- Rotating disc that slits cable insulation, in dust and copper chips.
- Sits on a 29.98 diameter arbor, clamped between flat spacer faces of 50 outside diameter. The spacers leave 3 mm for it.
- A grooved roller turns on a parallel axis 76 away. At the four places used, the far side of the largest cable lies at radii 29, 38.2, 39.2 and 29 from that axis, and the cutting edge must pass it at 14, 4.8, 3.8 and 14.
- The edge must run in the middle of its groove.
- Must reach at least 4 mm into a jacket before the spacers touch it.
- Estimated force: 1 kN toward the cable and 0.3 kN along it.
- 2,000 a year.

All four places ask for the same disc: 76 - 38.2 - 4.8 = 33 mm radius, so 66 mm diameter. It stands 8 mm proud of the spacers, twice the reach required.

The edge must stay sharp in copper and grit, so I choose D2 hardened to 60 HRC. The disc is turned from bar, hardened, then ground.

Both sides are bevelled alike to a 36 degree edge, which keeps the edge in the middle of the 3 mm thickness and lets the disc go on either way round. The bevel is 4.6 mm deep, and the flat sides run out to 28.4 mm radius, beyond the spacers, so the clamped area is flat all over.

The bore is a plain 30 mm. The pull of 0.3 kN makes only 10 N m at the edge, which the clamped faces hold, so there is no keyway to start a crack in hard steel.

The model, in FreeCAD:

```python
"""Middle blade."""

import math
import FreeCAD as App
import Part
from FreeCAD import Vector

ARBOR_D = 30
MIDDLE_BLADE_D = 66
BLADE_T = 3
BLADE_EDGE = 36
BLADE_BEVEL = BLADE_T / 2 / math.tan(math.radians(BLADE_EDGE / 2))


def turned(profile):
    """A solid about z from its half section (radius, z)."""
    points = [Vector(r, 0, z) for r, z in profile]
    face = Part.Face(Part.makePolygon(points + points[:1]))
    return face.revolve(Vector(0, 0, 0), Vector(0, 0, 1), 360)


d = MIDDLE_BLADE_D

heel = d / 2 - BLADE_BEVEL

result = turned([(ARBOR_D / 2, -BLADE_T / 2), (heel, -BLADE_T / 2), (d / 2, 0), (heel, BLADE_T / 2), (ARBOR_D / 2, BLADE_T / 2)])
Part.show(result)
```
